- Holds the sensor that reads a driverless tractor's steering angle from a magnetic ring on the steering post.
- Datum: the post's axis, and the top of the 25 mm steel floor around it.
- Sensor: 90 g, 40 x 56 x 21 mm, hung by its top face. That face is 97 mm above the floor and its middle 77 mm from the axis. Two M4 screws enter it from above, 26 mm apart along the radius.
- Under the sensor a turning crank passes with 1 mm to spare, so sag matters.
- The floor has an opening of 155 mm radius, and is thinned from below out to 190 mm. A frame plate stands at 255 mm, a cover 132 mm above the floor.
- Shocks of 3 g, damp air.
- Ten a year.

The sensor has to hang over moving parts from a floor that is only full-thick beyond 190 mm. A Z-shaped strip does that: foot, upright and arm from one piece of 3 mm S235, 56 mm wide like the sensor, laser cut and folded twice.

The foot lies between 200 and 250 mm from the axis. Two M6 screws, 228 mm out and 32 mm apart, hold it in threads in the full floor. The upright puts the arm's underside 99.5 mm up, 2.5 mm over the sensor, and the arm ends 22 mm past the sensor's middle. The two 4.5 mm holes leave a little room to set the sensor to its ring.

At 3 g the sensor weighs 2.6 N and the arm itself nearly 6 N. Under both, arm and upright let the sensor sink by about 0.5 mm, half of the gap. The folds can use up the rest: half a degree too far in one of them lowers the arm's end by 1.3 mm, and the holes give no room in height. Screwed straight to the arm, the sensor could therefore rub on the crank. So the arm is folded 2.5 mm high, and shim rings on the two M4 screws fill the space between arm and sensor. That is enough even if both folds go half a degree too far, which takes 2.4 mm at the inner screw.

Before fitting, the bracket's foot is clamped to a flat plate, for the arm's weight would tip it over, and the height of the arm's underside is measured at each hole. What it has over 97 mm is the pack for that screw, so the rings level the sensor too. At fitting, a 1 mm feeler gauge must pass between sensor and crank at every steering angle; if it doesn't, a ring comes out. The sensor's designer is asked for the rings, 4 x 8 mm, and for screws M4 x 12: they reach 6.5 mm into the sensor, and still 4 mm if both folds err the other way. The bracket is zinc-plated.

The part in CadQuery (millimetres):

```python
"""Angle bracket. The post's axis is at x = 0, y = 2400, and the top of the floor at z = 1365."""

import cadquery as cq

CLEAR = {3: 3.4, 4: 4.5, 5: 5.5, 6: 6.6, 8: 9, 10: 11, 12: 13.5, 16: 17.5, 20: 22}  # ISO 273, medium
WHEELBASE = 2400
NOSE_Z = 1340
NOSE_T = 25
SHEET = 3
STEER_POST_TOP = 1447
SHIM_PACK = 2.5  # rings between arm and sensor take up what the folds are out

ANGLE_BRACKET_SCREWS = [(-228, WHEELBASE + y) for y in (-16, 16)]
ANGLE_SENSOR = (-77, WHEELBASE, STEER_POST_TOP + 15)


def corners(*points):
    """Selects the edges along y at these (x, z) corners of the section."""
    first, second = [cq.selectors.NearestToPointSelector((x, WHEELBASE, z)) for x, z in points]
    return first + second


floor = NOSE_Z + NOSE_T
top = ANGLE_SENSOR[2] + SHIM_PACK
end = ANGLE_SENSOR[0] + 22
radius = 1.5 * SHEET

bracket = (
    cq.Workplane("XZ", origin=(0, WHEELBASE, 0))
    .polyline([
        (-250, floor),
        (-200, floor),
        (-200, top),
        (end, top),
        (end, top + SHEET),
        (-200 - SHEET, top + SHEET),
        (-200 - SHEET, floor + SHEET),
        (-250, floor + SHEET),
    ])
    .close()
    .extrude(28, both=True)
)

# Folds: inside, then outside
bracket = bracket.edges(corners((-200 - SHEET, floor + SHEET), (-200, top))).fillet(radius)
bracket = bracket.edges(corners((-200, floor), (-200 - SHEET, top + SHEET))).fillet(radius + SHEET)

# Screws to the floor
bracket = (
    bracket.copyWorkplane(cq.Workplane("XY", origin=(0, 0, floor + SHEET)))
    .pushPoints(ANGLE_BRACKET_SCREWS)
    .hole(CLEAR[6], SHEET)
)

# Screws of the sensor
bracket = (
    bracket.copyWorkplane(cq.Workplane("XY", origin=(ANGLE_SENSOR[0], ANGLE_SENSOR[1], top + SHEET)))
    .pushPoints([(-26 / 2, 0), (26 / 2, 0)])
    .hole(CLEAR[4], SHEET)
)

result = bracket
```
